- Clamps straw and bales in a toy loader's bucket; pressed down and lifted by a child's hand, and must stay put at several settings from shut to open.
- Datum: its hinge, on the centreline. Millimetres; both sides alike.
- Bucket lugs: inner faces 32 out, with 4.25 mm studs pointing inward to 28.7. Beside each stud are two opposite ribs with 50-degree flanks, one pointing ahead and 20 degrees up. Their crests are 31.1 (front) and 30.95 (rear) out.
- Bucket lip: 43 ahead, 54 below. Its teeth, 8 wide and 6.5 long, are centred 9.4, 28.2 and 47 out. The bucket is 120 wide.
- Bucket back: a flat that passes 1 ahead of the hinge and leans 23 degrees forward; it can serve as the open stop.
- Opening: 70 or more between grapple and teeth.
- Children from three years up, sandpit; 100,000 a year.

Seven tines, 2.4 mm thick, fall in the gaps beside the bucket's teeth with 2 mm or more to spare. A 7 mm rear bar, cored from below, and a 3.4 mm front bar make them swing as one. The tips are rounded for children's hands.

Two arms run back to the hinge. Each ends in a hub with a 4.5 mm hole, and a ramp leads the bucket's stud in while the arm springs inward.

The same spring works the clicks. Each hub has four pairs of grooves, 25.5 degrees apart, that drop over the two ribs, so the grapple stays at four settings from shut to open. The clicks are light to the hand.

A flat heel behind each hub lands on the bucket's back and ends the swing after 78 degrees, with about 80 mm between tines and teeth.

It is one ABS moulding. The parting line steps through both bars, and slides form the hubs.

CAD program (FreeCAD, mm):

```python
"""Grapple."""

import FreeCAD as App
import Part
from FreeCAD import Vector
from math import cos, radians, sin, tan


def polar(r, angle, at=(0, 0)):
    return at[0] + r * cos(radians(angle)), at[1] + r * sin(radians(angle))


def plus(a, b, k=1):
    return a[0] + k * b[0], a[1] + k * b[1]


DRAFT = 0.6
PLAY = 0.25
HUB_BORE = 4.5
BUCKET_AT = (-203, 22)
GRAPPLE_AT = (-195, 62)
GRAPPLE_OPEN = 25
BUCKET_R = 22
BACK_SLOPE = 113
BUCKET_PULL = 160
HINGE = plus(GRAPPLE_AT, BUCKET_AT, -1)
HINGE_LUG = (32, 34.5)
HINGE_STUD, HINGE_WAY, CLICK_FLANK, CLICK_PITCH = (28.7, 30.2), BUCKET_PULL - 90, 50, 25.5
CLICK_RIBS = (BUCKET_PULL, 0.65), (BUCKET_PULL + 180, 0.8)  # angle, depth in the groove
TINES, TINE_T, BAR, BAR_D, BOSS_D, BOSS_H, TIE_BAR, TIE_BAR_D = (0, 19.8, 39.6, 54.2), 2.4, (-30.6, 24.1), 7, 10.8, 2.2, (-56, 15.5), 3.4
TINE_BACK = [(-25.7, 29.8), (-30.4, 32.3), (-55.7, 22), (-67.3, 7.3), (-68.2, 5)]
TINE_TIP, TINE_BELLY = [(-65.6, 0.7), (-61.3, 3)], [(-57.5, 10), (-48.5, 17.4), polar(BOSS_D / 2, 215, BAR)]
HINGE_ARM, HINGE_HUB, ELBOW = (25.5, 29.2), 8.4, (-3.9, 15.3, 1.5)
HEEL_SET = BUCKET_R - Vector(*HINGE, 0).dot(Vector(*polar(1, BACK_SLOPE - 90), 0))
HEEL_ANGLE = BACK_SLOPE + GRAPPLE_OPEN
GRAPPLE_HEEL = [*(polar(-s, HEEL_ANGLE, polar(HEEL_SET, HEEL_ANGLE - 90)) for s in (7.5, 15)), (12.4, -8.7, 1)]
GRAPPLE_MOULD = [(-70, 5), (-66, 5), plus(TIE_BAR, (-2, 0)), plus(TIE_BAR, (2, 0)), plus(BAR, (-6, 0)), plus(BAR, (5.5, 0)),
                 (-6, 9), (2, -1), (12, -8.8), (16, -8.8)]


def polygon(points):
    """A closed wire through the points."""
    return Part.makePolygon([*points, points[0]])


def segment(a, b):
    return Part.LineSegment(a, b).toShape()


def outline(*corners):
    """A side-view face through the corners; a third number is the corner's radius."""
    points = [xyz(c) for c in corners]
    edges = []
    ends = []
    for i, corner in enumerate(corners):
        p = points[i]
        start = end = p
        arc = None
        if len(corner) == 3:
            r = corner[2]
            u = (points[i - 1] - p).normalize()
            v = (points[(i + 1) % len(points)] - p).normalize()
            half = u.getAngle(v) / 2
            start, end = p + u * (r / tan(half)), p + v * (r / tan(half))
            middle = p + (u + v).normalize() * (r / sin(half) - r)
            arc = Part.Arc(start, middle, end).toShape()
        ends.append((start, end, arc))
    for i, (start, end, arc) in enumerate(ends):
        edges.append(segment(ends[i - 1][1], start))
        if arc:
            edges.append(arc)
    return Part.Face(Part.Wire(edges))


def disc(centre, d):
    return Part.Face(Part.Wire(Part.makeCircle(d / 2, xyz(centre), Vector(0, -1, 0))))


def pad(y0, y1, *shapes):
    """Side-view faces extruded on the near side from y0 to y1 and joined."""
    block, *others = [shape.translated(Vector(0, -y0, 0)).extrude(Vector(0, y0 - y1, 0)) for shape in shapes]
    for other in others:
        block = block.fuse(other)
    return block


def drafted(y0, y1):
    """The room between y0 and y1, whose faces lean together by the draft on both sides of the parting line."""
    reach = min(40 * (y1 - y0), 90)
    lean = reach * tan(radians(DRAFT))
    section = [(0, y0), (reach, y0 + lean), (reach, y1 - lean), (0, y1), (-reach, y1 - lean), (-reach, y0 + lean)]
    rooms = []
    for a, b in zip(GRAPPLE_MOULD, GRAPPLE_MOULD[1:]):
        wire = polygon([Vector(a[0], -y, a[1] + up) for up, y in section])
        rooms.append(Part.Face(wire).extrude(xyz(b) - xyz(a)))
    return rooms[0].multiFuse(rooms[1:]).removeSplitter()


def wall(y0, y1, *shapes):
    """A pad with draft on its faces."""
    return pad(y0 - 1, y1 + 1, *shapes).common(drafted(y0, y1))


def pocket(centre, width, length, floor, rim, z=0):
    """A cored recess in plan view, from its floor out to rim, with 1 degree of draft; width and length are its size at z."""
    slope = 2 * tan(radians(1))
    sections = []
    for h in (floor, rim):
        x, y = (width - h * slope) / 2, (length - h * slope) / 2
        sections.append(polygon([Vector(centre[0] + i * x, centre[1] + j * y, z + h)
                                 for i, j in ((-1, -1), (1, -1), (1, 1), (-1, 1))]))
    return Part.makeLoft(sections, True, True)


def click(angle, y, height):
    """A groove for a rib on a hinge lug, with its crest at y."""
    half = 0.1 + height / tan(radians(CLICK_FLANK))
    profile = [(0, -0.1), (height, -half), (height, half), (0, 0.1)]
    groove = Part.Face(polygon([Vector(0, -y - h, w) for h, w in profile])).extrude(Vector(HINGE_HUB / 2, 0, 0))
    return groove.rotated(Vector(0, 0, 0), Vector(0, -1, 0), angle)


def hinge_core():
    """The hole in the grapple's hub, two grooves for each setting, and the ramp that leads the stud in."""
    face, r = HINGE_LUG[0] - PLAY, HINGE_HUB / 2
    core = pad(HINGE_ARM[0] - 0.5, HINGE_LUG[0], disc((0, 0), HUB_BORE))
    for angle, depth in CLICK_RIBS:
        for n in range(-2, 2):
            core = core.fuse(click(angle + n * CLICK_PITCH, face - depth, depth + 0.1))
    profile = [(HUB_BORE / 2, face + 0.1), (r + 0.1, face + 0.1), (r + 0.1, HINGE_STUD[1] - 0.3)]
    ramp = Part.Face(polygon([Vector(-x, -y, -r) for x, y in profile])).extrude(Vector(0, 0, 2 * r))
    return core.fuse(ramp.rotated(Vector(0, 0, 0), Vector(0, -1, 0), HINGE_WAY))


def make_grapple():
    back = [TINE_BELLY[-1], polar(BOSS_D / 2, 0, BAR), *TINE_BACK]
    edges = [segment(xyz(a), xyz(b)) for a, b in zip(back, back[1:])]
    edges += [
        Part.Arc(xyz(TINE_BACK[-1]), *map(xyz, TINE_TIP)).toShape(),
        segment(xyz(TINE_TIP[-1]), xyz(TINE_BELLY[0])),
        Part.Arc(*map(xyz, TINE_BELLY)).toShape(),
    ]
    tine = Part.Face(Part.Wire(edges))
    hub = [polar(HINGE_HUB / 2 - 0.1, angle) for angle in (215, 255)]
    arm = outline(BAR, polar(3.3, 240, BAR), (-10, 7, 6), *hub, *GRAPPLE_HEEL, (5.6, 1.5, 5), ELBOW, (-26.5, 28.2), polar(3.3, 100, BAR))

    # Tines with their collars, on two bars
    grapple = pad(0, TINES[-1], disc(BAR, BAR_D), disc(TIE_BAR, TIE_BAR_D))
    for y in TINES:
        grapple = grapple.fuse(wall(y - TINE_T / 2, y + TINE_T / 2, tine, disc(BAR, BOSS_D)))
        collar = BOSS_H if y == TINES[-1] else 0.3
        grapple = grapple.fuse(wall(y - TINE_T / 2 - 0.3, y + TINE_T / 2 + collar, disc(BAR, BOSS_D - 0.2)))

    # Hinge arm and hub
    grapple = grapple.fuse(wall(*HINGE_ARM, arm, disc((0, 0), HINGE_HUB)))
    grapple = grapple.fuse(pad(HINGE_ARM[0] + 1, HINGE_LUG[0] - PLAY, disc((0, 0), HINGE_HUB - 0.2)))
    grapple = grapple.cut(hinge_core())

    # The thick bar is cored from below
    stops = sorted([*TINES, sum(HINGE_ARM) / 2])
    for y0, y1 in zip(stops, stops[1:]):
        grapple = grapple.cut(pocket((BAR[0], -(y0 + y1) / 2), 2 * 1.7, y1 - y0 - 2 * 1.7, 1.5, -6, z=BAR[1]))

    # The near half, mirrored
    half = grapple.common(Part.makeBox(200, 100, 200, Vector(-100, -100, -100)))
    return half.fuse(half.mirror(Vector(0, 0, 0), Vector(0, 1, 0))).removeSplitter()


def xyz(point, y=0):
    return Vector(point[0], y, point[1])


result = make_grapple()
Part.show(result)
```
